- Top plate of an X axis: it holds a slide tray's receiver out ahead of the guides, with nothing under the slides, because light comes from below.
- Datum: underside z = 0, middle of the tray x = 0, drive line y = 0, y rearward.
- Four rail blocks under it, centres x -25 and 9, y ±27, each with M3 threads 10 x 15 mm apart. The rails, 130 long, pass underneath along x and rise to z -3.5.
- Drive nut bracket: M3 threads at (13.5, ±10.5).
- The rest of the drive stays with the rails. Its bearing housings rise to z -1 under the plate; its motor end, from x -74 leftward and y ±21.2, rises to z 10. From the middle the plate travels 24.5 mm left and 40.5 mm right.
- Receiver above: M3 at x ±51.5, y -117 and -47; it stands 0.5 mm clear, on four set screws that press on the plate 6.5 mm ahead of these; 90 mm between its supports must stay open, forward of y -44.
- Forward, it must pass between two fixed faces at x ±58.5. If it misses them it is stopped end-on with up to 550 N.
- Sensor flag on the rear edge: M2 at x -11 and -5.
- Load: receiver plus 0.25 kg. 60 a year.

The open space makes this a fork: two arms, 13 mm wide, from x 45 to 58, reaching to y -130. That leaves 0.5 mm a side between the fixed faces, and a 0.5 mm chamfer on the tips leads in.

A flat 6 mm plate is enough over the blocks but springy in the arms. I leave a 6 mm rib standing under each one. At twice the depth an arm is eight times as stiff in bending. The ribs stop at y -39, since the rail, whose front face is at about -31.5, stands higher than their undersides. End-on, 550 N on one 13 x 12 mm arm is 3.5 MPa in plain compression. The neck at its root has more to bear, because the arm stands outside the body: caught at its outer edge, it bends this 20 x 6 mm section over 17 mm, which makes 23 MPa. Aluminium plate bears that easily.

It is milled from aluminium plate, with the ribs left in the second set-up, and anodised black against stray light. Screw heads for blocks and bracket are sunk 2.5 mm. The receiver's threads run 12 mm deep through plate and rib, and its M3x10 screws use 4.5 mm of that.

The model, in CadQuery:

```python
"""Table. Rides on the X blocks and reaches forward as a ribbed fork."""

import math
import cadquery as cq

GATE_PLAY = 0.5
X_TRAVEL = 65
X_SHIFT = 8  # the middle of the X stroke lies this far from the middle of the tray, so that the scan reaches a slide's free end
RAIL_9 = dict(along=10, across=15)  # MGN9C
X_RAIL_Y = 27
X_BLOCK_X = 17
X_SHOULDER_X = -18
TABLE_T, TABLE_HALF, TABLE_REAR, SHOULDER_Y = 6, 41, 42.5, -24
FORK_IN, FORK_OUT, FORK_TIP, FORK_ROOT, RIB_END, RIB_H = 45, 58, -130, -44, -39, 6
PULL_X = 51.5
PULL_YS = (-117, -47)
COLLAR_L = 5.5
BEARING_CAP_T = 3
BRACKET_SCREW = (10.5, 4.5)
BUFFER_T = 5
FLAG_HOLES = 3
PITCH = {2: 0.4, 3: 0.5, 4: 0.7, 5: 0.8, 6: 1, 10: 1.5}
CLEARANCE = {2: 2.4, 3: 3.4, 4: 4.5, 5: 5.5, 6: 6.6}
COUNTERBORE = {3: 6.5, 4: 8, 5: 9.5, 6: 11}


def tan(angle):
    return math.tan(math.radians(angle))


def both(size, middle=0):
    return middle - size, middle + size


def tapped(size, depth):
    """The room of a blind tapped hole that runs from the origin toward -y."""
    drill = size - PITCH[size]
    end = depth + 2 * PITCH[size]
    return (
        cq.Workplane("XY")
        .polyline([
            (0, 0),
            (size / 2, 0),
            (size / 2, -depth),
            (drill / 2, -depth),
            (drill / 2, -end),
            (0, -end - drill / 2 / tan(59)),
        ])
        .close()
        .revolve(360, (0, 0, 0), (0, 1, 0))
    )


HEAD_FACE = -COLLAR_L
BRACKET_HOME = HEAD_FACE + BEARING_CAP_T + BUFFER_T  # the bracket's back face when it meets the buffer
X_BRACKET = BRACKET_HOME + X_TRAVEL / 2 - X_SHIFT

X_BLOCKS = [(x, y) for x in both(X_BLOCK_X, -X_SHIFT) for y in both(X_RAIL_Y)]
TABLE_SCREWS = [
    (x, y)
    for block_x, block_y in X_BLOCKS
    for x in both(RAIL_9["along"] / 2, block_x)
    for y in both(RAIL_9["across"] / 2, block_y)
]
TABLE_NUT_SCREWS = [(X_SHOULDER_X + X_BRACKET + BRACKET_SCREW[1], y) for y in both(BRACKET_SCREW[0])]

outline = [
    (-FORK_OUT, FORK_TIP),
    (-FORK_IN, FORK_TIP),
    (-FORK_IN, FORK_ROOT),
    (FORK_IN, FORK_ROOT),
    (FORK_IN, FORK_TIP),
    (FORK_OUT, FORK_TIP),
    (FORK_OUT, SHOULDER_Y),
    (TABLE_HALF, SHOULDER_Y),
    (TABLE_HALF, TABLE_REAR),
    (-TABLE_HALF, TABLE_REAR),
    (-TABLE_HALF, SHOULDER_Y),
    (-FORK_OUT, SHOULDER_Y),
]

# the plate, rounded in the inner corners of the fork and the shoulders
table = (
    cq.Workplane("XY")
    .polyline(outline)
    .close()
    .extrude(TABLE_T)
    .edges("|Z")
    .edges(cq.selectors.BoxSelector(
        (-FORK_IN - 1, FORK_ROOT - 1, -1),
        (FORK_IN + 1, SHOULDER_Y + 1, TABLE_T + 1),
    ))
    .fillet(6)
)

ribs = (
    cq.Workplane("XY")
    .pushPoints([(x, (FORK_TIP + RIB_END) / 2) for x in both((FORK_IN + FORK_OUT) / 2)])
    .rect(FORK_OUT - FORK_IN, RIB_END - FORK_TIP)
    .extrude(-RIB_H)
)
table = table.union(ribs)

table = table.edges("|Z").edges("<Y").chamfer(GATE_PLAY)  # leads in between the two fixed faces

table = (
    table.faces(">Z")
    .workplane(origin=(0, 0, 0))
    .pushPoints(TABLE_SCREWS + TABLE_NUT_SCREWS)
    .cboreHole(CLEARANCE[3], COUNTERBORE[3], 2.5)
)
table = (
    table.faces(">Z")
    .workplane(origin=(0, 0, 0))
    .pushPoints([(x, y) for x in both(PULL_X) for y in PULL_YS])
    .hole(3)
)
for x in both(FLAG_HOLES, -X_SHIFT):
    table = table.cut(tapped(2, 4).translate((x, TABLE_REAR, TABLE_T / 2)))

result = table
```
